Our motor needs a housing that carries rear bearing, brake and encoder inside the extruded body and closes its end. Datum: the body's rear face, minus going in, mm.

- Body: 204 bore; outline a 227 tube with eight 24 wide ribs centred 61 off the axes, 228 over them, flat-topped; M8 threads at (±106.5, 61) and (±61, -106.5), 6 mm dowel at (106.5, -61).
- Bearing: 72 outside, -107 to -90, free to slide, 3 mm wave spring behind it, 400 N.
- Brake: seat at -81, 144 across, three M6 on 130 from 90°, 70 Nm.
- Winding sockets at radius 78: 33.2 x 13.2 at 15°, 17.2 x 10.2 at 135°, reaching -82.
- Cable opening on top: 34 x 90, centred at -26.
- Cover: 182 spigot, four M4 on 192 at 45°.
- Earth screw: M5.

Hosed down; 400 a year.

I make it a pot that hangs inside the body, with a 5 mm rim as the motor's end plate. The rim repeats the body's ribbed outline. At 400 a year a sand casting in A356 gives this deep shape without milling it from solid.

The 12 mm floor takes the brake's M6 threads and the earth screw. A hub ahead of it holds the bearing in a 72.02 mm bore, so the outer ring can slide under its spring, which rests on a shoulder at -87. Bearing seat and outside are turned in one chucking, which keeps the bearing true to the body.

The outside is 0.08 mm under the body's bore, with an O-ring groove just inside the rim. Two windows in the floor, 36 x 16 and 20 x 13 mm, give the winding sockets 1.4 mm all round. A cut through the upper wall lines up with the cable opening.

The model, in FreeCAD:

```python
"""Rear housing. A pot inside the stator housing for rear bearing, brake and encoder; its rim is the motor's end plate."""

import math
import FreeCAD as App
import Part
from FreeCAD import Vector


class Holes:
    """Equal holes in one face. depth: of the thread, the reamed seat or the plain hole."""

    def __init__(self, at, d, depth, kind="plain", through=False):
        self.at = at
        self.d = d
        self.depth = depth
        self.kind = kind  # plain, ream or tap
        self.through = through

    @property
    def pitch(self):
        return PITCH[self.d]

    @property
    def drill(self):
        return {"plain": lambda: self.d, "ream": lambda: round(self.d - 0.2, 1), "tap": lambda: round(self.d - self.pitch + 0.01, 1)}[self.kind]()

    @property
    def drilled(self):
        return self.depth + (0 if self.through or self.kind == "plain" else 1 if self.kind == "ream" else 3 * self.pitch)


class Connector:
    """A keyed socket on the winding board, and its plug."""

    def __init__(self, angle, plug):
        self.angle = angle
        self.plug = plug  # across, radial

    def size(self, wall):
        return self.plug[0] + 2 * wall, self.plug[1] + 2 * wall


def polar(radius, angle):
    return radius * math.cos(math.radians(angle)), radius * math.sin(math.radians(angle))


def circle_of(diameter, count, first=45):
    return [polar(diameter / 2, first + 360 * k / count) for k in range(count)]


SPIGOT_PLAY = 0.08
FLOAT = 0.02
EDGE, MOUTH = 0.5, 0.3  # chamfers of outlines and of holes
LEAD = (1.5, 0.5)  # lead-in for seals and press fits: along, across
DRILL_POINT = 140
PITCH = {3: 0.5, 4: 0.7, 5: 0.8, 6: 1, 8: 1.25, 10: 1.5, 12: 1.75, 16: 2}
DOWEL_D = 6  # ISO 2338
GEAR_L = 79
BLOCK_L = 66
FRAME_W = 228
ADAPTER_L = 70
FLANGE_L = 21
HOUSING_L, END_PLATE_T = 285, 5
TUBE_D, RIB_AT, RIB_W, RIB_R, RIB_FILLET, RIB_SCREW_AT = 227, 61, 24, 10, 4, 106.5
S_BLOCK = GEAR_L
S_ADAPTER = S_BLOCK + BLOCK_L
S_MOTOR = S_ADAPTER + ADAPTER_L
S_HOUSING = S_MOTOR + FLANGE_L
S_REAR = S_HOUSING + HOUSING_L
REAR_BEARING = (35, 72, 17)
GLAND_DEPTH = 1.6
GLAND_W = 2.7
POWER_LINK, SENSOR_LINK = Connector(15, (30, 10)), Connector(135, (14, 7))
SOCKET_R = 78
SOCKET_WALL = 1.6
S_REAR_BEARING = 414
S_BRAKE = 440
BRAKE_SCREWS_D = 130
S_BRAKE_HUB = S_REAR_BEARING + REAR_BEARING[2]
REAR_SEAT_D = 204
REAR_SCREWS = [(-RIB_SCREW_AT, RIB_AT), (RIB_SCREW_AT, RIB_AT), (RIB_AT, -RIB_SCREW_AT), (-RIB_AT, -RIB_SCREW_AT)]
PLATE_SIZE = (52, 122, 11)
S_PLATE = S_REAR - PLATE_SIZE[0] / 2
CABLE_WINDOW = (34, 90, 7)  # along, across, corner
POT_FLOOR, POT_FLOOR_T, POT_MOUTH_D, POT_FLOOR_D, WAVE_SPRING = S_BRAKE - S_REAR, 12, 182, 168, (61, 71, 3)
POT_FRONT, POT_HUB_END, POT_SHOULDER = POT_FLOOR - POT_FLOOR_T, S_REAR_BEARING - 2 - S_REAR, S_BRAKE_HUB + WAVE_SPRING[2] - S_REAR
POT_OUTSIDE = [(92, POT_HUB_END), (94, POT_FRONT - 3), (100, POT_FRONT), (REAR_SEAT_D - SPIGOT_PLAY, POT_FRONT, LEAD), (REAR_SEAT_D - SPIGOT_PLAY, 0)]
POT_INSIDE = [(REAR_BEARING[1] + FLOAT, POT_HUB_END, LEAD), (REAR_BEARING[1] + FLOAT, POT_SHOULDER), (56, POT_SHOULDER), (56, POT_FLOOR, EDGE), (POT_FLOOR_D, POT_FLOOR), (POT_FLOOR_D, POT_FLOOR + 2),
              (174, POT_FLOOR + 5), (178, -6), (POT_MOUTH_D, -6), (POT_MOUTH_D, END_PLATE_T, LEAD)]
POT_GLAND = (REAR_SEAT_D - 2 * GLAND_DEPTH, -3 - GLAND_W, -3)
POT_SCREW_HOLES = Holes(REAR_SCREWS, 9, END_PLATE_T, through=True)
POT_DOWEL = Holes([(RIB_SCREW_AT, -RIB_AT)], DOWEL_D, END_PLATE_T, "ream", True)
BRAKE_THREADS = Holes(circle_of(BRAKE_SCREWS_D, 3, 90), 6, POT_FLOOR_T, "tap", True)
EARTH_R, EARTH_ANGLE = 78.5, 50
EARTH_THREAD = Holes([polar(EARTH_R, EARTH_ANGLE)], 5, POT_FLOOR_T, "tap", True)
SOCKET_PLAY, SOCKET_WINDOW_R, SOCKET_WINDOW_DEPTH = 1.4, 3.5, POT_FLOOR_T + 5  # the board's sockets come up through the floor
COVER_SCREWS_D = 192
COVER_THREADS = Holes(circle_of(COVER_SCREWS_D, 4), 4, 11, "tap")


def chamfered(corners, before, after):
    """(r, z) points of a turned contour given as (diameter, z, chamfer); before and after are its neighbours."""
    points = [(c[0] / 2, c[1]) for c in (before, *corners, after)]
    out = []
    for k, corner in enumerate(corners, 1):
        r, z = points[k]
        if len(corner) < 3:
            out.append((r, z))
            continue
        along, across = corner[2] if isinstance(corner[2], tuple) else (corner[2], corner[2])
        for r1, z1 in (points[k - 1], points[k + 1]):
            out.append((r + math.copysign(across, r1 - r), z) if z1 == z else (r, z + math.copysign(along, z1 - z)))
    return out


def turned(points):
    """The solid turned round the Z axis from a closed outline of (r, z) points."""
    corners = [Vector(r, 0, z) for r, z in points]
    face = Part.Face(Part.makePolygon(corners + corners[:1]))
    return face.revolve(Vector(0, 0, 0), Vector(0, 0, 1), 360)


def turned_contour(corners, beside):
    """A turned piece within this contour; beside is the diameter where its end faces lead."""
    z0, z1 = corners[0][1], corners[-1][1]
    return turned([(0, z0), *chamfered(corners, (beside, z0), (beside, z1)), (0, z1)])


def outer_groove(d, z0, z1):
    ring = Part.makeCylinder(d / 2 + 5, z1 - z0, Vector(0, 0, z0))
    return ring.cut(Part.makeCylinder(d / 2, z1 - z0, Vector(0, 0, z0)))


def hole_cutter(holes):
    """One hole from z = 0 downward: lead-in, seat or thread, and the drill's point."""
    corners = [(holes.d, 0)] if holes.kind == "plain" else [(holes.d + 2 * MOUTH, 0), (holes.d, -MOUTH)]
    corners += [(holes.d, -holes.depth)]
    if holes.through:
        corners += [(0, -holes.depth)]
    else:
        end = holes.drilled
        if holes.kind != "plain":
            corners += [(holes.drill, -holes.depth), (holes.drill, -end)]
        corners += [(0, -end - holes.drill / 2 / math.tan(math.radians(DRILL_POINT / 2)))]
    return turned([(0, 0)] + [(d / 2, z) for d, z in corners])


def drill(holes, level):
    """Cutters for holes in the face at level that looks to the rear."""
    cutter = hole_cutter(holes)
    return [cutter.translated(Vector(x, y, level)) for x, y in holes.at]


def edge(start, end, centre=None):
    """A line from start to end, or the shorter arc round centre."""
    if centre is None:
        return Part.LineSegment(start, end).toShape()
    middle = (start + end) * 0.5 - centre
    middle.normalize()
    return Part.Arc(start, centre + middle * (start - centre).Length, end).toShape()


def mirrored(path):
    """The path on the other side of the X axis, run from its end to its start."""
    return [[Vector(p.x, -p.y, 0) for p in (end, start, *centre)] for start, end, *centre in reversed(path)]


def ribbed_outline():
    """The motor's section: a tube with eight screw ribs, filled flat between the upper two."""
    flat, tube, low, high = FRAME_W / 2, TUBE_D / 2, RIB_AT - RIB_W / 2, RIB_AT + RIB_W / 2
    corner, out, between = Vector(flat - RIB_R, low + RIB_R, 0), tube + RIB_FILLET, RIB_R + RIB_FILLET
    lean = math.acos((out ** 2 + corner.Length ** 2 - between ** 2) / (2 * out * corner.Length))
    below = Vector(*polar(out, math.degrees(math.atan2(corner.y, corner.x) - lean)), 0)  # centres of the rib's two fillets
    above = Vector(math.sqrt(out ** 2 - (high + RIB_FILLET) ** 2), high + RIB_FILLET, 0)
    axis = Vector(0, 0, 0)

    foot = below * (tube / out)
    bend = corner + (below - corner) * (RIB_R / between)
    flat_low, flat_high = Vector(flat, corner.y, 0), Vector(flat, high - RIB_R, 0)
    shoulder, root = Vector(corner.x, high, 0), Vector(above.x, high, 0)
    head = above * (tube / out)

    # the rib's flank towards the middle of the side, and the one towards the corner
    inner = [(foot, bend, below), (bend, flat_low, corner), (flat_low, flat_high)]
    outer = [(flat_high, shoulder, Vector(corner.x, high - RIB_R, 0)), (shoulder, root), (root, head, above)]
    tube_corner = [(head, Vector(head.y, head.x, 0), axis)]
    tube_middle = [(Vector(foot.x, -foot.y, 0), foot, axis)]
    filling = [(Vector(flat, -flat_high.y, 0), flat_high)]
    open_side = mirrored(outer) + mirrored(inner) + tube_middle + inner + outer + tube_corner
    filled_side = mirrored(outer) + filling + outer + tube_corner

    edges = []
    for angle, side in ((0, open_side), (90, filled_side), (180, open_side), (270, open_side)):
        edges += [edge(*points).rotated(axis, Vector(0, 0, 1), angle) for points in side]
    return Part.Face(Part.Wire(edges))


def ribbed_body(length):
    body = ribbed_outline().extrude(Vector(0, 0, length))
    return body.makeChamfer(EDGE, [e for e in body.Edges if e.BoundBox.ZLength < 0.01])


def cable_window(level, z, depth):
    """The opening under the connector plate, cut down from level."""
    along, across, corner = CABLE_WINDOW
    box = Part.makeBox(across, depth, along, Vector(-across / 2, level - depth, z - along / 2))
    return box.makeFillet(corner, [e for e in box.Edges if e.BoundBox.YLength > 1])


def socket_window(link):
    """The opening for a socket, on the front of the rear housing's floor."""
    across, radial = link.size(SOCKET_WALL + SOCKET_PLAY)
    box = Part.makeBox(across, radial, SOCKET_WINDOW_DEPTH, Vector(-across / 2, -radial / 2, 0))
    window = box.makeFillet(SOCKET_WINDOW_R, [e for e in box.Edges if e.BoundBox.ZLength > 1])
    window = window.rotated(Vector(0, 0, 0), Vector(0, 0, 1), link.angle + 90)
    return window.translated(Vector(*polar(SOCKET_R, link.angle), POT_FRONT))


piece = ribbed_body(END_PLATE_T).fuse(turned_contour(POT_OUTSIDE, 0)).removeSplitter()
piece = piece.cut(turned_contour(POT_INSIDE, 1000))
piece = piece.cut(outer_groove(*POT_GLAND))
piece = piece.cut(cable_window(REAR_SEAT_D / 2, S_PLATE - S_REAR, 30))
for holes in (POT_SCREW_HOLES, POT_DOWEL, COVER_THREADS):
    for cutter in drill(holes, END_PLATE_T):
        piece = piece.cut(cutter)
for holes in (BRAKE_THREADS, EARTH_THREAD):
    for cutter in drill(holes, POT_FLOOR):
        piece = piece.cut(cutter)
for link in (POWER_LINK, SENSOR_LINK):
    piece = piece.cut(socket_window(link))

result = piece.removeSplitter()
Part.show(result)
```
